This is the body of a hand-operated iris, 5,000 a year, and it drops into a plain 49 mm seat (+0/-0.1 on the body) with 6.5 mm of depth. Heights are from its back face and angles from a zero line, counter-clockwise from the front. It leaves a 34 mm light path and carries fourteen blade pivots, 1.42 mm across and 0.96 mm long, on a 39.8 mm circle, one at -1.6 degrees; the blades sweep out to 22.8 mm radius and need 0.7 mm of depth. Above them a drive ring, 47 mm across and 2.9 mm high, turns dry with its underside at 1.7 mm, held down by a snap ring 0.3 mm thick that needs a roof at 5.2 mm. A radial lever, 1.74 mm thick with an M2 thread at its tip, enters at 3.15 mm height and must stop at -9.0 and 84.8 degrees, where it can press with 36 N; everything is wiped with alcohol, and no stray light may pass.

Several true diameters about one axis, in a light, black part, point to 6061 turned from tube and anodised. The body is turned to 48.95 mm, the middle of its tolerance. At 49 mm, the top, the coating, which adds about 0.01 mm to the diameter, would take it over. The mouth, ledge and groove can be cut in one chucking, which keeps the ring's bearing true.

The floor is 1 mm thick, so the 0.96 mm pins end inside it and can't rub on the holder. Its fourteen 1.5 mm holes give them 0.08 mm of play. The chamber is 46 mm across, 0.2 mm clear of the blades all round. The mouth is 47.1 mm, leaving a ledge 0.55 mm wide for the ring and a wall of 0.925 mm.

The snap ring's groove is 47.7 mm across and 0.7 mm wide, under a 0.4 mm lip. The lever slot is 2.1 mm wide, so the M2 thread passes. Its round ends, drilled in a jig, are the stops. Only 0.3 mm of wall remains between slot and groove, which is the part's weak place.

CAD program (FreeCAD, mm):

```python
"""Housing."""

import math
import FreeCAD as App
import Part
from FreeCAD import Vector

BLADES = 14
PITCH = 360 / BLADES
FULL_APERTURE, LEAST_APERTURE = 34, 1.5
SET_APERTURE = 30.4
OUTSIDE_D, HEIGHT = 48.95, 5.6  # for a plain 49 mm seat: the middle of +0/-0.1, so that it enters when anodised
EDGE_R, EDGE_BREAK = 0.3, 0.1
MOUTH_D = 47.1
FLOOR, BACK_CHAMFER = 1, 0.7  # the bore flares toward the back
CHAMBER_D, SEAT_Z = 46, 1.7  # room of the blades, and the ledge that carries the drive ring
GROOVE_D, GROOVE_W, GROOVE_TOP = 47.7, 0.7, 5.2  # for the snap ring
PIVOT_R = 19.9  # circle of the pivot holes
GUIDE_W = 1.5  # pivot holes; the drive ring's slots for the blades' drive pins are as wide
WALL_SLOT_W = 2.1  # the lever's thread passes through it
RING_H = 2.9
THREAD_D, THREAD_PITCH = 2, 0.4  # M2 for the lever
THREAD_Z = RING_H / 2  # above the ring's underside
BLADE_SPAN, DRIVE_R = 134, 20.8  # place of the drive pin at full aperture
SHANK_D = THREAD_D - 0.65 * THREAD_PITCH  # the blank that the thread is rolled from
LEVER_Z = SEAT_Z + THREAD_Z
AXIS = Vector(0, 0, 1)
PIVOT = Vector(PIVOT_R, 0, 0)
DRIVE = App.Rotation(AXIS, BLADE_SPAN).multVec(Vector(DRIVE_R, 0, 0))
CHORD = DRIVE - PIVOT


def swing(aperture):
    """How far a blade has swung in from full aperture, in degrees."""
    return 2 * math.degrees(math.asin((FULL_APERTURE - aperture) / (4 * PIVOT_R)))


def ring_angle(aperture):
    """The angle about the axis from a blade's pivot to its drive pin."""
    pin = PIVOT + App.Rotation(AXIS, swing(aperture)).multVec(CHORD)
    return math.degrees(math.atan2(pin.y, pin.x)) % 360


OPEN, CLOSED = (ring_angle(a) - ring_angle(SET_APERTURE) for a in (FULL_APERTURE, LEAST_APERTURE))
FIRST_SLOT = PITCH / 2
FIRST_PIVOT = FIRST_SLOT - ring_angle(SET_APERTURE)
STOP_PLAY = math.degrees((WALL_SLOT_W - SHANK_D) / OUTSIDE_D)
WALL_SLOT_ENDS = (OPEN + STOP_PLAY, CLOSED - STOP_PLAY)  # the shank stops against them

# Section, from the outer edge of the back through the bore to the outer edge of the front
bore, chamber, mouth, groove, outside = (
    d / 2 for d in (FULL_APERTURE, CHAMBER_D, MOUTH_D, GROOVE_D, OUTSIDE_D))
inside = Part.makePolygon([Vector(x, 0, z) for x, z in (
    (outside - EDGE_R, 0),
    (bore + BACK_CHAMFER, 0),
    (bore, BACK_CHAMFER),
    (bore, FLOOR - EDGE_BREAK),
    (bore + EDGE_BREAK, FLOOR),
    (chamber, FLOOR),
    (chamber, SEAT_Z),
    (mouth, SEAT_Z),
    (mouth, GROOVE_TOP - GROOVE_W),
    (groove, GROOVE_TOP - GROOVE_W),
    (groove, GROOVE_TOP),
    (mouth, GROOVE_TOP),
    (mouth, HEIGHT - EDGE_BREAK),
    (mouth + EDGE_BREAK, HEIGHT),
    (outside - EDGE_R, HEIGHT),
)])
bulge = EDGE_R * (1 - math.sqrt(0.5))  # from the sharp corner to the middle of its arc, in x and z
front_arc = Part.Arc(Vector(outside - EDGE_R, 0, HEIGHT),
                     Vector(outside - bulge, 0, HEIGHT - bulge),
                     Vector(outside, 0, HEIGHT - EDGE_R))
wall = Part.LineSegment(Vector(outside, 0, HEIGHT - EDGE_R), Vector(outside, 0, EDGE_R))
back_arc = Part.Arc(Vector(outside, 0, EDGE_R),
                    Vector(outside - bulge, 0, bulge),
                    Vector(outside - EDGE_R, 0, 0))
section = Part.Wire(inside.Edges + [front_arc.toShape(), wall.toShape(), back_arc.toShape()])
housing = Part.Face(section).revolve(Vector(0, 0, 0), AXIS, 360)

# Pivot holes
for i in range(BLADES):
    place = App.Rotation(AXIS, FIRST_PIVOT + i * PITCH).multVec(PIVOT)
    housing = housing.cut(Part.makeCylinder(GUIDE_W / 2, 3 * FLOOR, place - AXIS * FLOOR))

# Lever slot, with round ends
start, end = WALL_SLOT_ENDS
slot = Part.makeCylinder(OUTSIDE_D, WALL_SLOT_W, Vector(0, 0, LEVER_Z - WALL_SLOT_W / 2), AXIS, end - start)
slot.rotate(Vector(0, 0, 0), AXIS, start)
housing = housing.cut(slot)
for angle in WALL_SLOT_ENDS:
    outward = App.Rotation(AXIS, angle).multVec(Vector(1, 0, 0))
    housing = housing.cut(Part.makeCylinder(WALL_SLOT_W / 2, OUTSIDE_D, Vector(0, 0, LEVER_Z), outward))

result = housing.removeSplitter()
Part.show(result)
```
